The floor closes the torso of a walking wind-up toy and joins it to the legs and the motor. Datum: centre of its top face; x across, y fore and aft.

- Torso walls, 0.25 mm sheet, 43 x 32 outside, stand on it. The side walls have tabs 2.5 wide at x ±21.4, y ±13. The front and back walls have none, and must not spring outward.
- Two hollow legs below, centred at x ±16.2. Each sends up four tabs, 2.5 x 0.25, at 3.9 either side of its centre and y ±5.
- Two motor plates, 0.6 thick, stand at x ±8.3. Their tabs, 4 wide at y ±8, are bent inward under the floor.
- In assembly a fork 5.1 x 0.8 passes down into each leg, up to 6.5 off centre in y.
- Loads: 1.1 N on either leg; 0.34 N m about x from the motor.
- Painted, indoors, 16,000 a year.

Most of what meets this part is a tab or a strip passing through it, so it is a flat plate of slots. I make it from 0.25 mm DC01 in a progressive die, tinned and painted.

The motor's torque gives 340 / 16 = 21 N across its tabs, shared by two plates: 11 N a tab, which the sheet bears. Those slots are 5 x 1.1 mm, wider than the 0.6 mm plate, because the tab's bend lies in them. Leg slots are 3.5 x 0.55 mm. The side walls' tabs sit in notches open to the edge.

Each fork gets a slot of 22 x 2.6 mm. At 6.5 mm off centre the fork reaches 9.1 mm, and the slot 11.

Front and back edges turn up into lips 26.5 mm wide and 3 mm high. They stand 0.1 mm outside the walls, so the untabbed walls can't spring out and most of the joint is covered.

The model, in build123d:

```python
"""Floor."""

from math import radians
from build123d import *

TIN = 0.25
CORNER_R = 0.5  # at the plate's four corners, seen from above
FOLD_R = 0.15  # inside radius of tabs and laps
LAP_GAP = 0.1  # between a lap and the wall that it covers
TAB_W = 2.5
TAB_TIP_R = 0.8
TAB_PLAY = 0.15  # all round a tab in its slot
SLOT_ENDS = 1.0  # a slot with round ends is this much longer than its tab
LEG_X = 16.2
LEG_W = 8
LEG_END_TAB_Y = 5
TORSO_W = 43
TORSO_D = 32
FLOOR_TAB_Y = 13
LIP_W, LIP_H = 26.5, 3
PLATE_T = 0.6
PLATE_X = 8
PLATE_TAB_Y, PLATE_TAB_W = 8, 4
PLATE_SLOT = (PLATE_TAB_W + SLOT_ENDS, PLATE_T + 2 * TIN)
FORK_SLOT = (22, 2.6)
SIDES = (-1, 1)
Y = Vector(0, 1, 0)
Z = Vector(0, 0, 1)


def side_view(start, way, toward, steps, thick=TIN):
    """The edge of a bent strip whose middle leaves start along way. A step is a length or a bend (angle, inside radius); a positive angle turns toward."""
    at, ahead = Vector(0, 0), Vector(1, 0)
    with BuildSketch(Plane(start, x_dir=way, z_dir=way.cross(toward))) as view:
        with BuildLine():
            Line(at - Y * thick / 2, at + Y * thick / 2)
            for step in steps:
                half = Z.cross(ahead) * thick / 2
                if isinstance(step, tuple):
                    angle, radius = step
                    pivot = at + Z.cross(ahead) * (radius + thick / 2) * (1 if angle > 0 else -1)
                    for edge in (at - half, at + half):
                        ThreePointArc(*(pivot + (edge - pivot).rotate(Axis.Z, angle * k / 2) for k in range(3)))
                    at, ahead = pivot + (at - pivot).rotate(Axis.Z, angle), ahead.rotate(Axis.Z, angle)
                else:
                    for edge in (at - half, at + half):
                        Line(edge, edge + ahead * step)
                    at += ahead * step
            Line(at - Z.cross(ahead) * thick / 2, at + Z.cross(ahead) * thick / 2)
        make_face()
    return view.sketch


def flat_length(steps, thick=TIN):
    return sum(radians(abs(s[0])) * (s[1] + thick / 2) if isinstance(s, tuple) else s for s in steps)


def tab(root, way, toward, width, steps, folded=True, thick=TIN, tip_r=TAB_TIP_R):
    """A tab or flange with rounded corners; until it is folded it stands straight."""
    if not folded:
        steps = [flat_length(steps, thick)]
    with BuildPart() as part:
        extrude(side_view(Vector(root), way, toward, steps, thick), amount=width / 2, both=True)
        across = part.edges().filter_by(lambda e: abs(e.length - thick) < 1e-6 and e.geom_type == GeomType.LINE)
        fillet(across.sort_by_distance(root)[-2:], tip_r)
    return part.part


def slot_for(width, thick=TIN):
    return width + 2 * TAB_PLAY, thick + 2 * TAB_PLAY


half = TORSO_D / 2 - TIN
with BuildPart() as floor:
    with BuildSketch():
        RectangleRounded(TORSO_W, 2 * half, CORNER_R)
        with GridLocations(TORSO_W - TIN, 2 * FLOOR_TAB_Y, 2, 2):
            Rectangle(*reversed(slot_for(TAB_W)), mode=Mode.SUBTRACT)
        for s in SIDES:
            with Locations((s * LEG_X, 0)):
                SlotOverall(*FORK_SLOT, rotation=90, mode=Mode.SUBTRACT)
                with GridLocations(LEG_W - TIN, 2 * LEG_END_TAB_Y, 2, 2):
                    SlotOverall(TAB_W + SLOT_ENDS, slot_for(TAB_W)[1], rotation=90, mode=Mode.SUBTRACT)
        with GridLocations(2 * PLATE_X + PLATE_T, 2 * PLATE_TAB_Y, 2, 2):
            SlotOverall(*PLATE_SLOT, rotation=90, mode=Mode.SUBTRACT)
    extrude(amount=-TIN)
    for s in SIDES:
        add(tab((0, s * half, -TIN / 2), s * Y, Z, LIP_W, [TIN + LAP_GAP - FOLD_R, (90, FOLD_R), LIP_H - FOLD_R]))

result = floor.part
```
